Design the tray that carries the battery in a model aeroplane's cabin. Measure aft from the rear face of the bulkhead in front of it, and sideways from the centre line.

Two side rails, 1.5 mm thick, have inner faces at ±25.5. Each has slots 10.2 long and 1.7 high, centred 51.5 and 125.5 aft. The bulkhead is 1.5 thick, with a like slot on the centre line. Ahead of the rails the cabin narrows, from ±27 at 27.5 aft to ±22 at the bulkhead. A foam ledge supports the first 9.5 mm; elsewhere the floor is 3.5 below the tray. The next tray starts 157 aft.

The usual pack is 35 wide, 72 long and 108 g, and starts at the bulkhead. Heavier ones sit further aft, with middles up to 110 aft. A 16 mm strap holds the pack down, and two 10 mm hook tapes at ±11.5 stop it sliding. Worst load: 13 N down in a pull-up. We build 20,000 aeroplanes a year.

The tray is a flat plate with slots, so I cut it by laser from 1.5 mm plywood. It is light and stiff, glues well to the rails and needs no tool.

Two tabs on each side and one at the front fill the neighbours' slots and set the tray's place before the glue dries. The front corners follow the narrowing cabin.

Four pairs of strap slots, 23 mm apart, let the strap pass near the middle of any pack. They stand 37 mm apart across the tray, so the strap comes up close beside a 35 mm pack. Each is 17.5 mm long for the 16 mm strap.

Six windows, 13 × 17.5 mm, save weight between the two hook tapes and leave the tapes fully backed.

The weakest section runs through a window and two slots, where 32 mm of width remains. With all 13 N midway between tabs 74 mm apart, the moment is 240 N mm. On 32 × 1.5² / 6 = 12 mm³ that is 20 MPa. Birch plywood bears that along its face grain, where it is good for some 60 MPa, but not across it, where three plies bear only about 10. So the trays must be cut with the face grain running fore and aft.

CAD program (CadQuery, mm):

```python
"""Battery tray. A station is a distance aft of the aeroplane's nose, and y is minus the station.

The bulkhead's rear face is at station 28.5; z = 0 is the tray's underside.
"""

import cadquery as cq

CABIN_HALF = 27
PLY = 1.5
RAIL = (62, 232, 12.5, 23.5)
BULKHEAD_AT = 27
BATTERY_TRAY = (BULKHEAD_AT + PLY, 176)
TRAY_TAB = 10
BATTERY_TABS = (80, 154)
BATTERY = (35, 72, 22)  # three cells, 1300 mAh
BATTERY_PAD = (10, 110, 1.5)
PAD_X = 11.5
STRAP, STRAP_AT, STRAP_PITCH, STRAP_SLOTS = 16, 70, 23, 4


def both(points):
    """The right half of an outline, and its mirror image."""
    return [*points, *[(-x, y) for x, y in reversed(points)]]


def tray_edge(stations, end):
    """A tray's right edge, from its first tab aft."""
    inner, outer = CABIN_HALF - PLY, CABIN_HALF - 0.1
    return [*[p for s in stations for p in ((inner, s - TRAY_TAB / 2), (outer, s - TRAY_TAB / 2), (outer, s + TRAY_TAB / 2), (inner, s + TRAY_TAB / 2))], (inner, end)]


front, rear = BATTERY_TRAY
nose = [(TRAY_TAB / 2, BULKHEAD_AT), (TRAY_TAB / 2, front), (19, front), (CABIN_HALF - PLY, RAIL[0] - 3)]
outline = both([*nose, *tray_edge(BATTERY_TABS, rear)])
tray = cq.Workplane("XY").polyline([(x, -station) for x, station in outline]).close().extrude(PLY)

# rounded corners: x, station and radius
for x, station, radius in [(19, front, 2), (CABIN_HALF - PLY, RAIL[0] - 3, 10), (CABIN_HALF - PLY, rear, 2)]:
    for side in (1, -1):
        corner = cq.selectors.NearestToPointSelector((side * x, -station, PLY / 2))
        tray = tray.edges(corner).fillet(radius)

slots_middle = (0, -STRAP_AT - (STRAP_SLOTS - 1) * STRAP_PITCH / 2, 0)
strap_slots = (
    cq.Workplane("XY", origin=slots_middle)
    .rarray(BATTERY[0] + 2, STRAP_PITCH, 2, STRAP_SLOTS)  # the strap goes through the pair nearest the pack's middle
    .box(3, STRAP + 1.5, PLY, centered=(True, True, False))
    .edges("|Z")
    .fillet(0.5)
)
windows = (
    cq.Workplane("XY", origin=slots_middle)
    .rarray(1, STRAP_PITCH, 1, STRAP_SLOTS + 2)
    .box(2 * PAD_X - BATTERY_PAD[0], STRAP + 1.5, PLY, centered=(True, True, False))
    .edges("|Z")
    .fillet(4)
)

result = tray.cut(strap_slots).cut(windows)
```
